On the countershaft of a small gearbox, this part keeps a gear 6 mm away from the inner ring of a 6001 ball bearing and turns with both at about 460 rpm in oil. The shaft is 12.01 mm across with a 1 mm chamfer on its end. From the gear's face, a fixed housing bore of 28 mm starts at 2.5 mm. A fixed circlip of 23.6 mm opening, with lugs reaching further in, lies from 4.8 to 6 mm. The bearing's inner ring is 17 mm across at its face. The part is dropped in first and the shaft is then pushed through it unseen, so it must already hang near the centre. Straight teeth put no thrust on it. One goes into each of 600 gearboxes a year.

Two diameters solve the two problems. A rim of 26.5 mm, 3.5 mm long, reaches 1 mm into the 28 mm housing bore and holds the spacer within 0.75 mm of centre. The 0.5 mm chamfer in its bore and the 1 mm chamfer on the shaft together catch that error, so the shaft finds its way in.

The rim ends 1.3 mm before the circlip. From there a 17 mm neck passes inside the circlip and its lugs and touches only the bearing's inner ring. Total length is 6 mm, and the 12.1 mm bore slides on the shaft.

With no thrust to carry, free-cutting steel is strong enough, and the part is turned complete from bar.

The part in CadQuery (millimetres):

```python
"""Spacer."""

import cadquery as cq

REAR_BORE = 12
SLIDING = 0.1
SPACER_D, SPACER_L, SPACER_RIM = 17, 6, (26.5, 3.5)  # the neck clears the circlip's lugs, the rim centres it

bore, (rim_d, rim_l) = REAR_BORE + SLIDING, SPACER_RIM
spacer = (
    cq.Workplane("XY")
    .circle(rim_d / 2)
    .extrude(rim_l)
    .edges("%CIRCLE")
    .chamfer(0.5)
    .faces(">Z")
    .workplane()
    .circle(SPACER_D / 2)
    .extrude(SPACER_L - rim_l)
    .edges(cq.selectors.RadiusNthSelector(0))
    .edges("<Z")
    .fillet(0.5)
    .faces(">Z")
    .workplane()
    .hole(bore)
    .faces("<Z")
    .edges(cq.selectors.RadiusNthSelector(0))
    .chamfer(0.5)
)

result = spacer
```
